An empty cast-iron can on a robot's shoulder has an open end that must be closed against dust and tire crumbs. The opening is 260 mm across, in an eight-sided flange measuring 304 mm over its four main sides. Eight 11 mm holes go through the flange, on a 308 mm circle, 30 degrees to each side of the four main directions. Screws M10 come through them from the can's side and stand 22 mm out of the flange. The closed end shows, so no screw heads or holes should be visible there. There is no pressure and no spring inside; the cover carries only its own weight and the odd knock, and rides along as the shoulder turns. Twelve are wanted each year.

Screws that come from behind need blind threads in the cover, and these set its thickness. With 24 mm of M10 thread, the drill's run-out ends nearly 30 mm deep, so the plate is 32 mm thick and its outer face stays closed.

Aluminium keeps such a thick cover light, and it holds these threads well at more than two diameters. A plate milled to outline needs no pattern or mould.

The outline follows the flange: eight sides, 304 mm over the main ones, with corners rounded to 20 mm. A round recess in the outer face, 108 mm across and 20 mm deep, takes out 0.5 kg where there are no threads, and leaves a 12 mm floor. The joint face is flat, with no spigot, because a cover without load needs no centring beyond its screws.

The part in CadQuery (millimetres):

```python
"""Balancer lid. The origin lies on the can's axis, 292 mm below the joint face, and z points out of the can."""

import math
import cadquery as cq

LEAD = 1
PITCH = {3: 0.5, 4: 0.7, 5: 0.8, 6: 1, 8: 1.25, 10: 1.5, 12: 1.75, 16: 2, 20: 2.5, 24: 3}
TAP_DRILL = {3: 2.5, 4: 3.3, 5: 4.2, 6: 5, 8: 6.8, 10: 8.5, 12: 10.2, 16: 14, 20: 17.5, 24: 21}


def polar(radius, angle):
    return radius * math.cos(math.radians(angle)), radius * math.sin(math.radians(angle))


def mirrored(half):
    """A whole outline from its half at +y."""
    return [*half, *[(x, -y) for x, y in reversed(half) if y]]


def drill_tip(d):
    return d / 2 / math.tan(math.radians(59))


def tapped_hole(d, depth):
    """A blind tapped hole with its drilled core, from the origin up along z."""
    core, deep = TAP_DRILL[d], depth + 2 * PITCH[d]
    profile = [(0, 0), (d / 2, 0), (d / 2, depth), (core / 2, depth), (core / 2, deep), (0, deep + drill_tip(core))]
    return cq.Workplane("XZ").polyline(profile).close().revolve(360, (0, 0), (0, 1))


CAN_SPAN = (-142, 292)
LID_THICK = 32
LID_HALF, LID_FLAT = 152, 82
LID_PLAN = mirrored([(LID_HALF, LID_FLAT), (LID_FLAT, LID_HALF), (-LID_FLAT, LID_HALF), (-LID_HALF, LID_FLAT)])
LID_SCREWS = [polar(154, a + b) for a in (0, 90, 180, 270) for b in (-30, 30)]

lid = (
    cq.Workplane("XY", origin=(0, 0, CAN_SPAN[1]))
    .polyline(LID_PLAN)
    .close()
    .extrude(LID_THICK)
    .edges("|Z")
    .fillet(20)
)

# the bore and its lead
lid = (
    lid.faces(">Z")
    .workplane(origin=(0, 0, CAN_SPAN[1] + LID_THICK))
    .circle(108 / 2)
    .cutBlind(-20)
    .faces(">Z")
    .edges("%CIRCLE")
    .edges(cq.selectors.RadiusNthSelector(-1))
    .chamfer(LEAD)
)

# the tapped holes in the joint face
tap = tapped_hole(10, 24).val()
taps = (
    cq.Workplane("XY", origin=(0, 0, CAN_SPAN[1]))
    .pushPoints(LID_SCREWS)
    .eachpoint(lambda loc: tap.moved(loc), True)
)

result = lid.cut(taps)
```
